In a hand drill's chuck, three loose jaws rest their flat heels on this piece, which the tip of the spindle holds in place while a cone closes round them. Take the spindle's end face as zero. The spindle is 9.5 mm across there, with a socket 5.2 mm in diameter and 5 mm deep whose mouth widens to 6.2 mm. The jaws' heels lie 3 mm ahead; they reach from 0.3 to 7 mm off the axis when shut, and from 4.3 to 11 mm when open. With the chuck shut, the surrounding cone is 16.6 mm across at the heels. With it open, the piece drops into a recess 15.4 mm across. Clamping loads it with about 1.2 kN, and drilling adds 200 N, while the jaws slide across it under a dry lubricant. Production is 30,000 a year.

Sliding heels would wear a soft face, but a headed part has to start soft. C10C steel answers both: it is cold-headed to shape, then case-hardened, and the jaw face is ground.

The disc is 15 mm in diameter and 3 mm thick. It clears the cone by 0.8 mm all round when shut, and enters the 15.4 mm recess when open. There the heels begin 4.3 mm from the axis, and the flat face reaches 7.1 mm, so each jaw still has 2.8 mm of support.

A stub 5 mm across and 4 mm long centres the disc in the spindle's socket. It is 1 mm shorter than the socket, so the load passes through the disc's back and not the stub. The 0.5 mm fillet at its root fits inside the socket's widened mouth. Edges are chamfered 0.4 mm to lead into recess and socket.

CAD program (FreeCAD, mm):

```python
"""Pusher."""

import FreeCAD as App
import Part
from FreeCAD import Vector

edge = 0.4  # chamfer on turned and headed edges
pusher_d, pusher_t, stub_d, stub_length = 15, 3, 5, 4

stub = Part.makeCylinder(stub_d / 2, stub_length, Vector(0, 0, -stub_length))
stub = stub.makeChamfer(
    edge, [e for e in stub.Edges if e.CenterOfMass.z < -stub_length + 0.1]
)

pusher = Part.makeCylinder(pusher_d / 2, pusher_t)
pusher = pusher.makeChamfer(edge, [e for e in pusher.Edges if e.isClosed()])
pusher = pusher.fuse(stub).removeSplitter()
root = [
    e
    for e in pusher.Edges
    if e.isClosed() and abs(e.CenterOfMass.z) < 0.1 and e.BoundBox.XMax < stub_d
]
pusher = pusher.makeFillet(0.5, root)

result = pusher
Part.show(result)
```
